This left leg of a walking toy carries the full weight of 0.5 N at each step and is moved by a 4 mm crank pin, the hip, which runs round a circle of 3 mm radius at 31 rpm; the face of the 14 mm crank lies 15 mm from the body's mid-plane, and the pin's barbs are widest, 4.8 mm across, at 22.3 mm. A rocker guides it with a 3.2 mm hole 14.8 mm ahead of and 26.0 mm above the hip, in a hub 5.7 mm across and 17.2 to 22.3 mm from the mid-plane, and the foot, 3.4 mm high with its sole 28.9 mm below the hip, has 1.8 mm holes 10.6 and 6.0 mm ahead and 27.2 mm below, in a notch 10.2 mm wide whose wall stands at 20.5 mm. Children fit and remove all of this by hand and pinch the legs toward the case, whose side is 11.5 mm out; nothing may pass 30 mm, and 100,000 are needed a year.

The load is small, so hand fits and pinching decide the shape. The leg is one ABS moulding, open toward the body.

A domed thigh hides most of the crank; once a turn up to 2.6 mm of the disc shows past the thigh's lower rear edge. Inside it a 7 mm hub with a 4.2 mm bore runs on the crank pin from 15.2 to 21.8 mm, long enough to keep the leg upright. The barbs open in a recess behind it, where the child can see them catch.

An arm rises to the rocker and ends in a 3 mm pin. Its tip steps inward, so the pin can use the rocker's whole hub. A stub behind the pin ends 12.2 mm from the mid-plane. When the legs are pinched, it meets the case after 0.7 mm, before the pin has drawn far out.

At the bottom a tab fills the foot's notch and takes the turning load. Two six-sided pegs, 3 mm long, hold the foot by corners that crush in its holes. The shin is hollowed from behind to keep its wall near 1.3 mm, but at the knee, between this hollow and the thigh's, about 3.5 mm stays solid and may leave a sink mark. The dome reaches 25.5 mm.

CAD program (CadQuery, mm):

```python
"""Left leg, drawn from the hip: -X is ahead, +Y is up, and Z counts outward from the body's mid-plane."""

from math import atan2, cos, degrees, hypot, radians, sin, tan
import cadquery as cq

VIA = "via"


def polar(start, length, angle):
    return start[0] + length * cos(radians(angle)), start[1] + length * sin(radians(angle))


def bearing(start, end):
    return degrees(atan2(end[1] - start[1], end[0] - start[0]))


def span(start, end):
    return hypot(end[0] - start[0], end[1] - start[1])


def seen_from(origin, point, turn=0):
    return polar((0, 0), span(origin, point), bearing(origin, point) - turn)


def run_down(start, end, y):
    """The point at height y on the line through two points."""
    return start[0] + (end[0] - start[0]) * (y - start[1]) / (end[1] - start[1]), y


def arc(at, d, start, end):
    """Three outline points of a circle, from one angle to another."""
    return [polar(at, d / 2, start), (*polar(at, d / 2, (start + end) / 2), VIA), polar(at, d / 2, end)]


DRAFT, LEAST_DRAFT = 1.0, 0.7
PLAY = 0.2  # moulded pivots and end float
TIGHT = 0.04  # how far the corners of a peg that don't crush stand back from its hole
CRUSH = 0.2
LEAD_IN = 0.3
CRANK_AXIS = (0, 31.5)
LEAN = 40  # the gearbox points nose up
THROW = 3
CRANK_ANGLE = 240  # left pin; the right one stands opposite
ROCKER = 13.5
ROCKER_ANGLE = 11
CRANK_SEAT = 12.5
POST = (-36, -3)


def on_case(point):
    return polar(CRANK_AXIS, hypot(*point), bearing((0, 0), point) - LEAN)


JAW_AXIS = on_case(POST)
HIP = polar(CRANK_AXIS, THROW, CRANK_ANGLE)
ROCKER_PIN = polar(JAW_AXIS, ROCKER, ROCKER_ANGLE)
LEG_PIN = seen_from(HIP, ROCKER_PIN)
CRANK_T = 2.3
CRANK_BACK = CRANK_SEAT + PLAY
CRANK_FACE = CRANK_BACK + CRANK_T
CRANK_PIN_D = 4
HIP_SEAT = 21.8  # floor of the hole in the thigh
LEG_BASE, LEG_WALL = 17, 1.3
THIGH_OUTLINE = [(9.8, 2.2, 2), (3.8, 10.6, VIA), (-5.2, 16.2, 3), (-16, 7.6, VIA), (-18.3, -8.9, 2), (-12.5, -13.7, VIA), (-5, -17.4, 1.5), (3, -8.5, VIA)]
THIGH_CROWN = (-1.5, 0)
THIGH_ROWS = [(0, 1), (2.5, 0.985), (4.7, 0.945), (6.3, 0.85), (7.3, 0.72), (7.9, 0.57), (8.2, 0.42), (8.4, 0.27), (8.5, 0.12)]  # height, size of the outline
THIGH_ROOM = [(-0.5, 0.9), (2, 0.89), (4, 0.855), (5.45, 0.78), (6.3, 0.67), (6.8, 0.54), (7.1, 0.4), (7.3, 0.26), (7.4, 0.12)]
THIGH_ROOM_SHIFT = (-0.3, 0.3)  # evens the wall
HIP_HOLE, HIP_HUB = 7, 9.4
SOLE = -HIP[1]
FOOT_H = 3.4
ANKLE = SOLE + FOOT_H
SHIN_FACE = 22.6
SHIN_OUTLINE = [(-1, -8.5), (3.6, -10.2, 2), (5.2, -13.3, 2), (-3.4, ANKLE), run_down((-1, -8.5), (-5.8, -14), ANKLE)]
SHIN_BOW = [(-13.5, ANKLE + 1.3), (-8.2, -20.4), (-5.8, -14)]  # the hollow curve of the shin's front
SHIN_TOE = [(-19, ANKLE), (-19, ANKLE + 1.3), (-6, ANKLE + 1.3), (-6, ANKLE)]
SHIN_POCKET = [(1.8, -13.3, 0.6), (3.2, -14, 0.4), (-4.2, ANKLE + 1.3), run_down((1.8, -13.3), (-5.2, -18.6), ANKLE + 1.3)]
POCKET_BOW = [(-9.6, ANKLE + 1.3), (-7, -21.2), (-5.2, -18.6)]
FOOT_TAB, FOOT_TAB_FACE, FOOT_PEG_L = (-13.4, -3.4), 20.5, 3  # under the shin, in a notch of the foot's rail
KNEE_TAB = [(-6, -16.8), (-4.8, -17, 0.4), (-2.3, -14.2), (-3.2, -13.2), (-6, -14)]
CLAW = [(-20, ANKLE), (-20, ANKLE + 1.6), (-15.6, ANKLE + 3.4, 0.5), (-13.6, ANKLE + 2), (-14.5, ANKLE)]
CLAW_FACE, TOE_TAPER = 21.2, (-19.4, -12)
CLAW_NOTCH, CLAW_NOTCH_DEPTH = [(-16.6, ANKLE + 1), (-12.6, ANKLE + 1), (-12.6, ANKLE + 2.2), (-14, ANKLE + 2.2)], 1
PEG_CORE = (2, 0.8, 2)  # behind each of the foot's pegs: diameter, height above the peg, depth
ANKLE_BLOCK, ANKLE_BLOCK_FACE = [(-7.8, ANKLE + 2.4), (-4.8, ANKLE + 0.2), (-2.4, ANKLE + 2.6), (-4.8, ANKLE + 4.8)], 23.2
FOOT_PEGS, FOOT_PEG_D = [(-10.6, SOLE + FOOT_H / 2), (-6, SOLE + FOOT_H / 2)], 1.8
LEG_ARM_ROOT, LEG_ARM_W, LEG_ARM_TIP, LEG_ARM_FACE, LEG_PIN_D = (-7.5, 11.5), 6.8, 5.2, 19.8, 3
LEG_STEP, LEG_STEP_BACK = (3.1, 6), 14.6  # the arm's tip steps inward behind the rocker, between these distances from its long pin
LEG_STUB_D, LEG_STUB_END = 3.4, 12.2  # behind the pin; it meets the case when the thighs are pinched
ROCKER_T = 2.3
ROCKER_OUT = LEG_ARM_FACE + PLAY


def outline(points):
    """A face from a list of corners and arc points."""
    edges = []
    for a, b, c in zip([points[-1], *points], points, [*points[1:], points[0]]):
        start, mid, end = (cq.Vector(p[0], p[1], 0) for p in (a, b, c))
        if b[-1] == VIA:
            edges.append(cq.Edge.makeThreePointArc(start, mid, end))
        elif c[-1] != VIA:
            edges.append(cq.Edge.makeLine(mid, end))
    face = cq.Face.makeFromWires(cq.Wire.assembleEdges(edges))
    for x, y, radius in (p for p in points if len(p) == 3 and p[2] != VIA):
        corner = min(face.Vertices(), key=lambda v: (v.Center() - cq.Vector(x, y, 0)).Length)
        face = face.fillet2D(radius, [corner])
    return face


def slab(points, z0, z1, taper=0):
    """An outline drawn from z0 to z1; it narrows on the way by the taper."""
    solid = cq.Solid.extrudeLinear(outline(points), cq.Vector(0, 0, z1 - z0), taper)
    return cq.Workplane(obj=solid).translate((0, 0, z0))


def pin(at, d, z0, z1, taper=0, tip=0):
    """A round pin, boss or hole of diameter d at z0; it narrows toward z1, and ends there in a chamfer."""
    way, end = (1 if z1 > z0 else -1), d / 2 - abs(z1 - z0) * tan(radians(taper))
    crest = [(end, z1 - way * tip), (end - tip, z1)] if tip else [(end, z1)]
    return (
        cq.Workplane("XZ")
        .polyline([(0, z0), (d / 2, z0), *crest, (0, z1)])
        .close()
        .revolve(360, (0, 0, 0), (0, 1, 0))
        .translate((at[0], at[1], 0))
    )


def bow(points, z0, z1):
    """The round that hollows an edge along three points; it widens by the draft."""
    edge = cq.Edge.makeThreePointArc(*(cq.Vector(x, y, 0) for x, y in points))
    center = edge.arcCenter()
    return pin((center.x, center.y), 2 * edge.radius(), z0, z1, -DRAFT)


def strip(start, end, width, end_width=None):
    """The corners of a bar between two points."""
    across, end_width = bearing(start, end) + 90, end_width or width
    return [polar(start, -width / 2, across), polar(end, -end_width / 2, across), polar(end, end_width / 2, across), polar(start, width / 2, across)]


def plug(at, hole, z0, z1):
    """A peg of six sides; every other corner stands out and crushes in a round hole."""
    corners = [polar(at, hole / 2 + (-TIGHT if k % 2 else CRUSH / 2), 60 * k) for k in range(6)]
    return slab(corners, z0, z1).intersect(pin(at, hole + 2 * CRUSH, z0, z1, tip=LEAD_IN + CRUSH))


def lead_in(at, d, z, way=1):
    """The chamfer at a bore's mouth, d across at z."""
    return pin(at, d, z, z + way * min(d / 3, 0.6), 40)


def thigh_body(rows):
    """The thigh's dome, lofted through its outline at shrinking sizes."""
    x, y = THIGH_CROWN
    base = outline(THIGH_OUTLINE).outerWire().translate(cq.Vector(-x, -y, 0))
    wires = [base.scale(size).translate(cq.Vector(x, y, LEG_BASE + height)) for height, size in rows]
    return cq.Workplane(obj=cq.Solid.makeLoft(wires))


def thigh_room():
    return thigh_body(THIGH_ROOM).translate((*THIGH_ROOM_SHIFT, 0))


def leg_recesses():
    """The hollows of the inner face: in the shin, behind the claw and behind the foot's pegs."""
    d, rise, depth = PEG_CORE
    cores = [pin((x, y + rise), d, LEG_BASE, LEG_BASE + depth, DRAFT) for x, y in FOOT_PEGS]
    floor = SHIN_FACE - LEG_WALL
    pocket = slab(SHIN_POCKET, LEG_BASE, floor, DRAFT).cut(bow(POCKET_BOW, LEG_BASE, floor))
    return [pocket, slab(CLAW_NOTCH, LEG_BASE, LEG_BASE + CLAW_NOTCH_DEPTH), *cores]


way = bearing(LEG_ARM_ROOT, LEG_PIN)
arm_end, step = (polar(LEG_PIN, -back, way) for back in LEG_STEP)
tip = strip(step, LEG_PIN, LEG_ARM_TIP)
toe = (
    cq.Workplane("XZ", origin=(0, ANKLE + 3, 0))
    .polyline([(TOE_TAPER[0], CLAW_FACE + 0.1), (TOE_TAPER[1], SHIN_FACE), (TOE_TAPER[0], SHIN_FACE)])
    .close()
    .extrude(4)
)
shin = (
    slab(SHIN_OUTLINE, LEG_BASE, SHIN_FACE, DRAFT)
    .cut(bow(SHIN_BOW, LEG_BASE, SHIN_FACE))
    .union(slab(SHIN_TOE, LEG_BASE, SHIN_FACE, DRAFT))
    .cut(toe)
)

leg = (
    thigh_body(THIGH_ROWS)
    .union(shin)
    .union(slab(KNEE_TAB, LEG_BASE + 1, SHIN_FACE + 0.7, DRAFT))
    .union(slab(CLAW, LEG_BASE, CLAW_FACE, DRAFT))
    .union(slab(ANKLE_BLOCK, SHIN_FACE, ANKLE_BLOCK_FACE, 45))
)
# The arm, its stepped tip, the rocker's pin and the stub behind it
leg = (
    leg.union(slab(strip(LEG_ARM_ROOT, arm_end, LEG_ARM_W, LEG_ARM_TIP + 0.3), LEG_BASE, LEG_ARM_FACE, DRAFT))
    .union(slab([tip[0], *arc(LEG_PIN, LEG_ARM_TIP, way - 90, way + 90), tip[3]], LEG_BASE, LEG_STEP_BACK))
    .union(pin(LEG_PIN, LEG_PIN_D, LEG_BASE, ROCKER_OUT + ROCKER_T + PLAY, LEAST_DRAFT, LEAD_IN))
    .union(pin(LEG_PIN, LEG_STUB_D, LEG_STEP_BACK, LEG_STUB_END, DRAFT, LEAD_IN))
    .union(slab([(FOOT_TAB[0], SOLE + 0.4), (FOOT_TAB[1], SOLE + 0.4), (FOOT_TAB[1], ANKLE), (FOOT_TAB[1] - 1, ANKLE + 1), (FOOT_TAB[0], ANKLE + 1)], LEG_BASE, FOOT_TAB_FACE, DRAFT))
)
for at in FOOT_PEGS:
    leg = leg.union(plug(at, FOOT_PEG_D, FOOT_TAB_FACE, FOOT_TAB_FACE + FOOT_PEG_L))
for recess in leg_recesses():
    leg = leg.cut(recess)
# The hollow of the thigh, and in it the hub, which snaps over the crank pin
leg = (
    leg.cut(thigh_room().cut(pin((0, 0), HIP_HUB, HIP_SEAT + 6, HIP_SEAT - LEG_WALL, DRAFT)))
    .union(pin((0, 0), HIP_HOLE, HIP_SEAT - LEG_WALL, CRANK_FACE + PLAY, DRAFT))
    .cut(pin((0, 0), HIP_HOLE + 0.2, HIP_SEAT + 6, HIP_SEAT, DRAFT))
    .cut(pin((0, 0), CRANK_PIN_D + PLAY, CRANK_FACE, HIP_SEAT + 1))
    .cut(lead_in((0, 0), CRANK_PIN_D + PLAY + 2 * LEAD_IN, CRANK_FACE + PLAY))
)

result = leg
```
